Two arms, one each side of a track's front idler, carry the idler's 25 mm axle ends and slide lengthwise between rails 72 mm apart; 400 are needed a year. Taking the axle as datum, a cross bridge joins the arms between 171 and 191 mm behind it, each arm has a space 21 mm wide beside the bridge, and the nearest track roller, 150 mm in diameter, stands 304 mm behind and 73 mm below. The idler moves up to 55 mm back and 30 mm forward, in mud, and the track presses it backwards with up to 38 kN, shared by both arms.

Each arm takes 19 kN in compression. In 20 mm S355 plate the axle presses on its seat with 19 000 / (25 x 20) = 38 MPa, so strength is no problem, and the thickness gives a broad sliding edge on the rails. Laser cutting makes the whole outline.

The arm is 71 mm high, which leaves 1 mm between the rails. A slot 25.4 mm wide, open to the front, takes the axle. The track always pulls the idler back into it, so the wheel drops in from the front and needs no cap.

The rear lower corner is cut off by 14 mm. With the idler 55 mm back, a square corner would lie 69 mm from the roller's centre, inside its 75 mm radius. The cut leaves between 2 and 3 mm. The two front corners have 6 mm chamfers.

The model, in build123d:

```python
"""Yoke arm."""

import math
from functools import cache
from build123d import *

IDLER = (906, 196)
RAIL_GAP = 72
YOKE_X = 715
YOKE_T = 20
YOKE_FORK = 25
CUT = Mode.SUBTRACT


def polar(r, degrees):
    return r * math.cos(math.radians(degrees)), r * math.sin(math.radians(degrees))


def window(x0, x1, y0, y1, r=0, mode=CUT):
    with Locations(((x0 + x1) / 2, (y0 + y1) / 2)):
        RectangleRounded(abs(x1 - x0), abs(y1 - y0), r, mode=mode) if r else Rectangle(abs(x1 - x0), abs(y1 - y0), mode=mode)


def wrap(*wheels):
    """The edges of a band round wheels (x, y, r), counter-clockwise; r = 0 is a corner."""
    runs = []
    for a, b in zip(wheels, wheels[1:] + wheels[:1]):
        way = math.degrees(math.atan2(b[1] - a[1], b[0] - a[0]) - math.acos((a[2] - b[2]) / math.dist(a[:2], b[:2])))
        runs.append((way, *(Vector(w[:2]) + Vector(polar(w[2], way)) for w in (a, b))))
    edges = []
    for wheel, (before, _, end), (way, start, stop) in zip(wheels, runs[-1:] + runs, runs):
        if wheel[2]:
            edges.append(Edge.make_three_point_arc(end, Vector(wheel[:2]) + Vector(polar(wheel[2], before + (way - before) % 360 / 2)), start))
        edges.append(Edge.make_line(start, stop))
    return edges


def hull(*wheels, mode=Mode.ADD):
    add(Face(Wire(wrap(*wheels))), mode=mode)


def plate(t):
    """Gives the sketch its thickness, half to each side."""
    extrude(amount=t / 2, both=True)


@cache
def make_yoke_arm():
    half = RAIL_GAP / 2 - 0.5
    with BuildPart() as arm:
        with BuildSketch():
            window(YOKE_X - IDLER[0], 28, -half, half, 0, Mode.ADD)
            chamfer(vertices().group_by(Axis.X)[-1], 6)
            chamfer(vertices().group_by(Axis.X)[0].sort_by(Axis.Y)[0], 14)  # clears the front roller
            hull((0, 0, YOKE_FORK / 2 + 0.2), (40, 0, YOKE_FORK / 2 + 0.2), mode=CUT)  # the track's pull keeps the axle in this fork
        plate(YOKE_T)
    return arm.part


result = make_yoke_arm()
```
